On top of an alternator's round frame, 330 across, sits a terminal box 280 wide, whose flat underside lies 170 above the frame's axis. Two identical supports, one near each end of the box, must carry it and also give the shop a lifting point on either side, clear of the box, for hooking up the whole alternator during assembly. The alternator weighs about 235 kg and all of it can hang on one support, so with a factor of 1.25 each lifting point takes 1,450 N upward; the yearly need is 2,400.

One flat plate can do both jobs: bridge the gap between round frame and flat box, and carry the lifting holes. It is laser-cut from 6 mm S235, which welds readily to frame and box, and needs no bend.

The underside is an arc of 330.2, so the plate seats itself on the frame for welding. The straight top lies at 170 under the box, which leaves 4.9 of steel over the frame's crown.

The plate is 384 long, so an ear stands 52 out on each side of the box. Its hole of 25 is centred 26 from the box's side, where a hook passes freely, and has 13.5 of steel above it: 1,450 / (2 × 13.5 × 6) = 9 MPa in shear. Where the ear leaves the frame it is 52 high, and bending gives 1,450 × 50.5 / 2,704 mm³ = 27 MPa. The outer corners are rounded by 16.

The part in CadQuery (millimetres):

```python
"""Box saddle. Carries the terminal box; the alternator is lifted by its two eyes."""

import cadquery as cq

FRAME_D = 330
SADDLE_H = 52
SADDLE_EYE = 25
BOX_HALF = 140
BOX_Z = (170, 290)
SADDLE_T = 6

mid_z = BOX_Z[0] - SADDLE_H / 2

saddle = (
    cq.Workplane("YZ")
    .center(0, mid_z)
    .rect(2 * (BOX_HALF + SADDLE_H), SADDLE_H)
    .extrude(SADDLE_T / 2, both=True)
    .edges("|X")
    .fillet(16)
)

frame = cq.Workplane("YZ").circle((FRAME_D + 0.2) / 2).extrude(SADDLE_T, both=True)
eyes = (
    cq.Workplane("YZ")
    .pushPoints([(s * (BOX_HALF + SADDLE_H / 2), mid_z) for s in (-1, 1)])
    .circle(SADDLE_EYE / 2)
    .extrude(SADDLE_T, both=True)
)

result = saddle.cut(frame).cut(eyes)
```
